A patrol robot's welded steel frame needs two lengthwise members, one on each side, so 120 a year. Measured from mid-length, 30 mm square cross tubes butt against the inner face at ±200 and ±455 mm, and uprights of the same size stand on top at ±355 mm. Drive plates 8 mm thick and 104 mm wide are welded to the outer face at ±280 mm. M5 screws enter the outer face at ±100 mm and the underside at ±168 mm. Each member carries up to 508 N between the wheels, three times that over bumps. It works outdoors, and is coated with the frame.

I take 30 mm square tube in S235, to match the cross tubes and weld easily. With all the load at the middle of the 560 mm between wheels, bending is 1,524 N x 560 mm / 4 = 213 N m. With its rounded corners, a 2 mm wall has a section modulus of 1,870 mm³, which gives 114 MPa against a yield of 235. The 2 mm also suits the welds to the 8 mm drive plates.

The length is 940 mm, so the ends finish flush with the outer cross tubes. The tube is sawn square and drilled in a jig. The four 7 mm holes go through one wall only and take M5 rivet nuts, since no hand reaches inside. The holes are symmetrical about the middle, so the same piece turned round serves the other side.

The model, in build123d:

```python
"""Main rail."""

import math
from build123d import *

CREST_Z = 625
HOOD_R = 1950
HOOD_WALL = 3.5
FLOOR_Z = 512
HOOD_SCREW_X = 18
HOOD_BRACKET_Y = 370
HOOD_BRACKET_W = 60
GRILLE_Z = 321
ROD_X = 120
GUIDE_BOLT_DX = 20
TUBE, TUBE_WALL, TUBE_R = 30, 1.5, 3
STOUT_WALL, STOUT_TUBES = 2, ("main rail", "mast tube", "cross bar")  # the tubes that thick plates are welded or bolted to
RAIL_X = 180
RAIL_Z = 195
END_TUBE_Y = 455
UPRIGHT_Y = 355
FRAME_SLEEVE, RACK_SLEEVE = (9, 12), (7, 10)  # keep bolts from crushing the tubes
END_SCREW_X = 30  # for the scanner's bracket at the nose, and the charging bracket at the tail
MAST_PLATE_T = 10
FRAME_TOP = FLOOR_Z - HOOD_WALL - 2 * MAST_PLATE_T  # leaves room under the hood for the mast's weld and bolts
FRAME_X = RAIL_X + TUBE / 2
CROSS_L = 2 * RAIL_X - TUBE
UPRIGHT_L = FRAME_TOP - TUBE - (RAIL_Z + TUBE / 2)
UPRIGHT_Z = RAIL_Z + TUBE / 2 + UPRIGHT_L / 2
BRACKET_Z = 330
BRACKET_PITCH = 90
BELLY_SCREW_Y = 168
BATTERY_SCREW_Y = 100
MOUNT_X = 130
UNIT_EAR = 6  # from a unit's side to its screw
MAST_BOLTS = 110
POST_X, POST_Y, RACK_UPRIGHT_Y, RACK_TOP, POST_BOTTOM = 152, -120, 190, 1294, 637
FRONT_BAR, REAR_BAR = (108, 1135), (283, 837)  # y and z of the cross bars
CONDUIT_RING_Y = -26
DISPLAY_Y = (POST_Y + RACK_UPRIGHT_Y) / 2
FOOT_BOLT_Z = 648
CONVERTER_SIZE = (28, 60, 62)
CONVERTER_Z = 1074
RIVET_NUT_HOLE = {4: 6, 5: 7, 6: 9}
X, Y, Z = Vector(1, 0, 0), Vector(0, 1, 0), Vector(0, 0, 1)
UP = (Align.CENTER, Align.CENTER, Align.MIN)
SIDES = (1, -1)


def cos(angle):
    return math.cos(math.radians(angle))


def at(origin, z=Z, x=None):
    """The place whose z axis points along z."""
    return Plane(origin, x_dir=x, z_dir=z).location


def boss(places, d, length, mode=Mode.ADD):
    """A cylinder along z of each place."""
    with Locations(*places):
        Cylinder(d / 2, length, align=UP, mode=mode)


def drill(points, along, d, depth):
    boss([at(p, along) for p in points], d, depth, Mode.SUBTRACT)


def outline(points, radius=0):
    """A polygon with rounded corners, as a sketch on XY."""
    with BuildSketch() as sketch:
        with BuildLine():
            Polyline(*points, close=True)
        make_face()
        if radius:
            fillet(sketch.vertices(), radius)
    return sketch.sketch


def prism(sketch, plane, length, mode=Mode.ADD):
    extrude(plane * sketch, length, dir=plane.z_dir, mode=mode)


def rounded_box(plane, size, radius, mode=Mode.ADD):
    """A slab standing on the plane, with rounded corners."""
    a, b = size[0] / 2, size[1] / 2
    prism(outline([(-a, -b), (a, -b), (a, b), (-a, b)], radius), plane, size[2], mode)


def square_tube(length, width=TUBE, depth=TUBE, wall=TUBE_WALL, radius=TUBE_R):
    """A tube along x, centred."""
    plane = Plane.YZ.offset(-length / 2)
    rounded_box(plane, (width, depth, length), radius)
    rounded_box(plane, (width - 2 * wall, depth - 2 * wall, length), radius - wall, Mode.SUBTRACT)


def tube_holes(wall, xs, face, d, through=False):
    """Holes in one face of a tube, or right through it."""
    drill([X * x + face * TUBE / 2 for x in xs], -face, d, TUBE if through else wall)


def on_hood(x, y):
    """The place on the hood's crown above x, y, with z along its normal."""
    slope = math.degrees(math.asin(y / HOOD_R))
    return Pos(x, y, CREST_Z - HOOD_R * (1 - cos(slope))) * Rot(-slope, 0, 0)


def under_hood(side, y):
    """Where a bracket is bonded under the crown, above a top rail's outer face; x points outward."""
    sag = (HOOD_BRACKET_W / 2) ** 2 / (2 * HOOD_R)
    return on_hood(side * FRAME_X, y) * Pos(0, 0, -HOOD_WALL - sag) * Rot(0, 0, 90 - 90 * side)


def bracket_drop(y):
    """From a bracket's top down to its screw."""
    top = under_hood(1, y)
    return (top.position.Z - FRAME_TOP + TUBE / 2) / top.z_axis.direction.Z


def bracket_screw(side, y):
    """Its place on the rail's face."""
    return at((under_hood(side, y) * Pos(0, 0, -bracket_drop(y))).position, X * side)


HOOD_BRACKET_YS = (-HOOD_BRACKET_Y, POST_Y, HOOD_BRACKET_Y)
MAIN_RAIL_L, TOP_RAIL_L = 2 * END_TUBE_Y + TUBE, 2 * UPRIGHT_Y + TUBE
GUIDE_BOLT_XS = [side * ROD_X + d * GUIDE_BOLT_DX for side in SIDES for d in SIDES]
STAY_SCREW_DZ, FRAME_SLEEVE_HOLE, RACK_SLEEVE_HOLE = 40, FRAME_SLEEVE[1] + 0.1, RACK_SLEEVE[1] + 0.1
TUBES = {  # length, then holes as (places along it, face, diameter, right through)
    "main rail": (MAIN_RAIL_L, [((-BATTERY_SCREW_Y, BATTERY_SCREW_Y), -Y, RIVET_NUT_HOLE[5], False), ((-BELLY_SCREW_Y, BELLY_SCREW_Y), -Z, RIVET_NUT_HOLE[5], False)]),
    "top rail": (TOP_RAIL_L, [([bracket_screw(1, y).position.Y for y in HOOD_BRACKET_YS], -Y, RIVET_NUT_HOLE[5], False)]),
    "end tube": (CROSS_L, [(GUIDE_BOLT_XS, Z, FRAME_SLEEVE_HOLE, True), ((-END_SCREW_X, END_SCREW_X), -Y, RIVET_NUT_HOLE[5], False)]),
    "middle tube": (CROSS_L, [((-MOUNT_X, MOUNT_X), Z, RIVET_NUT_HOLE[5], False)]),
    "hood tube": (CROSS_L, [((-HOOD_SCREW_X, HOOD_SCREW_X), Z, RIVET_NUT_HOLE[5], False)]),
    "mast tube": (CROSS_L, [((-MAST_BOLTS / 2, MAST_BOLTS / 2), Z, FRAME_SLEEVE_HOLE, True)]),
    "upright": (UPRIGHT_L, [([z - UPRIGHT_Z + side * dz for side in SIDES], face, RIVET_NUT_HOLE[5], True) for z, dz, face in ((GRILLE_Z, STAY_SCREW_DZ, Y), (BRACKET_Z, BRACKET_PITCH / 2, Z))]),
    "post": (RACK_TOP - POST_BOTTOM, [([FOOT_BOLT_Z - (RACK_TOP + POST_BOTTOM) / 2], Y, RACK_SLEEVE_HOLE, True), ([CONVERTER_Z - (RACK_TOP + POST_BOTTOM) / 2 + side * (CONVERTER_SIZE[2] / 2 + UNIT_EAR) for side in SIDES], Z, RIVET_NUT_HOLE[4], False)]),
    "rack upright": (RACK_TOP - (REAR_BAR[1] - TUBE / 2), []),
    "upper rail": (RACK_UPRIGHT_Y - POST_Y - TUBE, [([FRONT_BAR[0] - DISPLAY_Y], Z, RACK_SLEEVE_HOLE, True), ([CONDUIT_RING_Y - DISPLAY_Y], Y, RIVET_NUT_HOLE[4], False)]),
    "lower rail": (REAR_BAR[0] - POST_Y, [([(REAR_BAR[0] - POST_Y - TUBE) / 2], Z, RACK_SLEEVE_HOLE, True)]),
    "cross bar": (2 * POST_X + TUBE, [((-POST_X, POST_X), Z, RACK_SLEEVE_HOLE, True)]),
}


def wall_of(kind):
    return STOUT_WALL if kind in STOUT_TUBES else TUBE_WALL


kind = "main rail"

length, holes = TUBES[kind]
with BuildPart() as tube:
    square_tube(length, wall=wall_of(kind))
    for row in holes:
        tube_holes(wall_of(kind), *row)

result = tube.part
```
